Background: a robot's door leaf rides on two links. This part sits on both link pins and carries the leaf's bracket. 4,000 a year, for left and right leaves.

Datum: the crank's pin; x toward the second pin, y toward the leaf.

- Pins at x = 0 and 57.1: 10 mm shoulders, 13 mm long, under 15 mm heads. They run in bushes of 12 mm outside diameter and 12 mm length, whose 1 mm flanges lie on the links. End play 0.2 to 0.4 mm.
- The bracket's foot lies on the upper face, with M5 screws at (21, 24), (28, -1) and (76, 9).
- Keep 5 mm round (-6.9, 22.2) free for a screw and its driver.
- With the door open, the seal on a neighbouring shell comes to (79, -5).
- Each pin passes on up to 24 N m of tilt.

The part is a thick plate with five upright holes, so it comes from 40 x 12 mm flat bar in 6061-T6, sawn to length. It needs no milled outline.

Thickness sets the end play. The bar is faced to 11.7 mm; with the bush's 1 mm flange, that leaves 0.3 mm on the 13 mm shoulders.

The two saw cuts are mitres. One, at 21 degrees, clears the neighbouring screw. The other, at 35 degrees, keeps the rear corner off the seal when the door is open, yet leaves metal round the outermost thread.

The bush holes are reamed to 12 mm in a jig, 9 mm from the rear edge, which leaves 3 mm of wall there, and 2.6 mm between the crank pin's bush and the 21 degree cut. Tilt presses each bush with about 6 x 24,000/(10 x 12²) = 100 MPa, so it must be a steel-backed one. All holes run straight through, so the block turned over serves the opposite leaf.

CAD program (CadQuery, mm):

```python
"""Pin block. Holds the two bushes of a leaf, and backs the foot of the leaf's bracket; turned over, it serves the other leaf. Its origin is the crank's pin."""

import math
import cadquery as cq

BUSH_FLANGE = 1
CRANK_AT = (75, 143)
CRANK_L = 68
CRANK_ANGLE = 156
GUIDE_LINK_AT, GUIDE_LINK_L, GUIDE_LINK_ANGLE = (118, 160), 57, 152
PIN_L = 13
PIN_PLAY = 0.3
PIN_BLOCK_W = 40
PIN_BLOCK_T = PIN_L - BUSH_FLANGE - PIN_PLAY
PIN_BLOCK_EDGE = 9  # from the pins' line to its rear edge
PIN_BLOCK_ENDS, PIN_BLOCK_MITRES = (-5, 86), (21, 35)  # on its middle line; they clear the neighbouring screw, and the seal when the door is open
PIN_BLOCK_HOLES = [(21, 24), (28, -1), (76, 9)]  # along the pins' line from the crank's pin, and forward of it
PIN_BUSH_D = 12


def tan(degrees):
    return math.tan(math.radians(degrees))


def polar(origin, length, degrees):
    return (origin[0] + length * math.cos(math.radians(degrees)), origin[1] + length * math.sin(math.radians(degrees)))


PIN_A = polar(CRANK_AT, CRANK_L, CRANK_ANGLE)
PIN_B = polar(GUIDE_LINK_AT, GUIDE_LINK_L, GUIDE_LINK_ANGLE)
PIN_PITCH = math.dist(PIN_A, PIN_B)

half, middle = PIN_BLOCK_W / 2, PIN_BLOCK_W / 2 - PIN_BLOCK_EDGE
rear, front = [[(end + way * half * tan(mitre), middle + way * half) for end, mitre in zip(PIN_BLOCK_ENDS, PIN_BLOCK_MITRES)] for way in (-1, 1)]

result = (
    cq.Workplane("XY")
    .polyline(rear + front[::-1])
    .close()
    .extrude(PIN_BLOCK_T)
    .faces(">Z")
    .workplane(origin=(0, 0, 0))
    .pushPoints([(0, 0), (PIN_PITCH, 0)])
    .hole(PIN_BUSH_D)  # reamed
    .pushPoints(PIN_BLOCK_HOLES)
    .hole(5)  # M5
)
```
